- This cross pin joins the upper and lower arms at the crank end of a scissor jack and takes the thrust of the lead screw.
- Datum: pin axis and jack mid-plane.
- Arm ears on each side: 14.7 to 16.7 mm and 17 to 19 mm from the mid-plane. Holes: 25.3 mm on one side, 19.3 mm on the other. The ears swing on the pin by 59 degrees.
- The screw crosses the pin at the mid-plane with an 11.9 mm plain journal that turns.
- A thrust bearing sits round the screw on the outer side: 26 mm outside, races from 12 to 23 mm. It needs a square, rigid seat.
- Thrust: 17.9 kN, shared by the two sides.
- Inserted from one side, then secured for good.
- 300,000 a year.

The thrust enters round the screw and leaves at the ears, so this pin bends, and the cross hole weakens it just where bending is greatest. I fill the room between the ears with a 25 mm barrel. With the 12.5 mm hole and the flat taken out, about 100 Nm gives some 280 MPa.

The flat lies 7.5 mm from the axis. That makes it 20 mm wide, enough to back the whole ball circle of about 17.5 mm.

From the 28 mm head the diameter only falls: 25 mm through the first ears, 19 mm through the far ones. So it pushes in from one side, and it can be cold headed with its flat and then cross drilled.

C45 has the strength without hardening. It must stay soft, because two lugs are staked up from the tail, just outside the last ear. They keep the pin in and leave the ears free to turn. A 2.5 mm chamfer leads the tail in.

The model, in FreeCAD:

```python
"""Bearing trunnion."""

import FreeCAD as App
import Part
from FreeCAD import Vector

T = 2
SIDE_PLAY = 0.3  # between walls that turn on each other
LOWER_EAR = 19
UPPER_HALF = LOWER_EAR - T - SIDE_PLAY
EDGE_R = 0.5
PIN_D, PIN_HEAD_D, PIN_HEAD_H = 19, 28, 2
BARREL_D = 25
PIN_FLAT = 7.5
PIN_BORE = 12.5
PIN_GRIP, PIN_END, PIN_CHAMFER = LOWER_EAR + SIDE_PLAY, 24, 2.5
STAKE_W, STAKE_H, STAKE_L = 5, 1.2, 2  # lugs staked up in pairs
EAR_STEP = (PIN_D / 2, UPPER_HALF - T - SIDE_PLAY)


def round_edge(piece, r, z, radius):
    """Fillet the circular edge of radius r at height z."""
    edges = [
        e for e in piece.Edges
        if isinstance(e.Curve, Part.Circle)
        and abs(e.Curve.Radius - r) < 0.01
        and abs(e.Curve.Center.z - z) < 0.01
    ]
    return piece.makeFillet(radius, edges)


def headed_trunnion():
    """Head, barrel, the step down (radius and z), and the tail."""
    r, top = PIN_D / 2, PIN_GRIP + PIN_HEAD_H
    step_r, step_z = EAR_STEP
    profile = [
        (0, -top),
        (PIN_HEAD_D / 2, -top),
        (PIN_HEAD_D / 2, -PIN_GRIP),
        (BARREL_D / 2, -PIN_GRIP),
        (BARREL_D / 2, step_z),
        (step_r, step_z),
        (r, PIN_END - PIN_CHAMFER),
        (r - PIN_CHAMFER, PIN_END),
        (0, PIN_END),
        (0, -top),
    ]
    face = Part.Face(Part.makePolygon([Vector(x, 0, z) for x, z in profile]))
    pin = face.revolve(Vector(0, 0, 0), Vector(0, 0, 1), 360)
    pin = round_edge(pin, PIN_HEAD_D / 2, -top, EDGE_R)
    pin = round_edge(pin, BARREL_D / 2, -PIN_GRIP, EDGE_R)
    pin = round_edge(pin, BARREL_D / 2, step_z, EDGE_R)
    pin = round_edge(pin, step_r, step_z, 0.2)

    flat = Part.makeBox(
        BARREL_D, BARREL_D, 2 * PIN_END, Vector(PIN_FLAT, -BARREL_D / 2, -PIN_GRIP)
    )
    return pin.cut(flat)


def bearing_pin():
    """The barrel fills the room between the ears."""
    bore = Part.makeCylinder(
        PIN_BORE / 2, 2 * BARREL_D, Vector(-BARREL_D, 0, 0), Vector(1, 0, 0)
    )
    return headed_trunnion().cut(bore)


def staked(blank, r, z):
    """A pair of lugs at radius r and height z, and behind them the dents that their metal comes from."""
    slope = [(-STAKE_H, STAKE_L), (STAKE_H, STAKE_L / 2)]

    def prism(points):
        outline = [Vector(-STAKE_W / 2, r + y, z + h) for y, h in points]
        face = Part.Face(Part.makePolygon(outline + outline[:1]))
        return face.extrude(Vector(STAKE_W, 0, 0))

    dent = prism([*slope, (STAKE_H, 3 * STAKE_L)])
    lug = prism([*slope, (STAKE_H, 0), (-STAKE_H, 0)])
    origin, across = Vector(0, 0, 0), Vector(0, 1, 0)
    return (
        blank.cut(dent)
        .cut(dent.mirror(origin, across))
        .fuse(lug)
        .fuse(lug.mirror(origin, across))
        .removeSplitter()
    )


result = staked(bearing_pin(), PIN_D / 2, PIN_GRIP)
Part.show(result)
```
